Four of these carry the pivots on which a mower's deck is raised and lowered, so 4,000 are needed a year. Each is welded into a 4 mm steel frame wall. Measured inboard from the wall's outer face, a crank begins at 49 mm and is 6 mm thick; 3 mm must stay free in front of it for shims. At two of the four places a lever turns 3 mm outside the wall, so nothing may stand proud there. The 16 mm pivot pin runs in two plain bushes, 16 × 18 × 15 mm. The crank loads the pin with about 330 N, three times that on bumps, while it swings slowly through 52°. Mud and rain reach it.

A 16 mm pin loaded beyond its support needs bushes set well apart, so the boss uses all the depth there is: 49 - 3 = 46 mm. With a 15 mm bush at each end their centres are 31 mm apart. The crank's middle is 13.5 mm past the inner one, which therefore carries 330 × 44.5 / 31 = 474 N, or 2 MPa on 16 × 15 mm; a bump makes it 6 MPa.

It is turned from S235 bar, because it is welded and free-cutting steel welds badly. A 24 mm spigot, as long as the wall is thick, centres it and ends flush outside. The 28 mm body behind it gives a shoulder against the wall and 5 mm of metal round the bore. The 18 mm bore is reamed after welding, since the heat would pull a finished bore out of size and line. The lathe therefore leaves it at 17.7 mm, as the program draws it: a bore turned to 18 mm would leave the reamer nothing to cut.

The part in CadQuery (millimetres):

```python
"""Pivot boss. Its spigot sits in the wall; z = 0 is the wall's outer face."""

import cadquery as cq

FRAME_T = 4
PLATE_T = 6
WALL_Y = 315
SIDE_GAP = 3
CRANK_Y = 263
BUSH_D = 18
REAM_STOCK = 0.3  # left on the bore's diameter, which is reamed to BUSH_D after welding
BOSS_D = 28
BOSS_SPIGOT_D = 24
BOSS_L = WALL_Y - (CRANK_Y + PLATE_T / 2) - SIDE_GAP

bore, spigot, r = (BUSH_D - REAM_STOCK) / 2, BOSS_SPIGOT_D / 2, BOSS_D / 2
boss = (
    cq.Workplane("XZ")
    .polyline([(bore, 0), (spigot - 0.5, 0), (spigot, -0.5), (spigot, -FRAME_T), (r, -FRAME_T), (r, -BOSS_L), (bore, -BOSS_L)])
    .close()
    .revolve(360, (0, 0, 0), (0, 1, 0))
)

result = boss
```
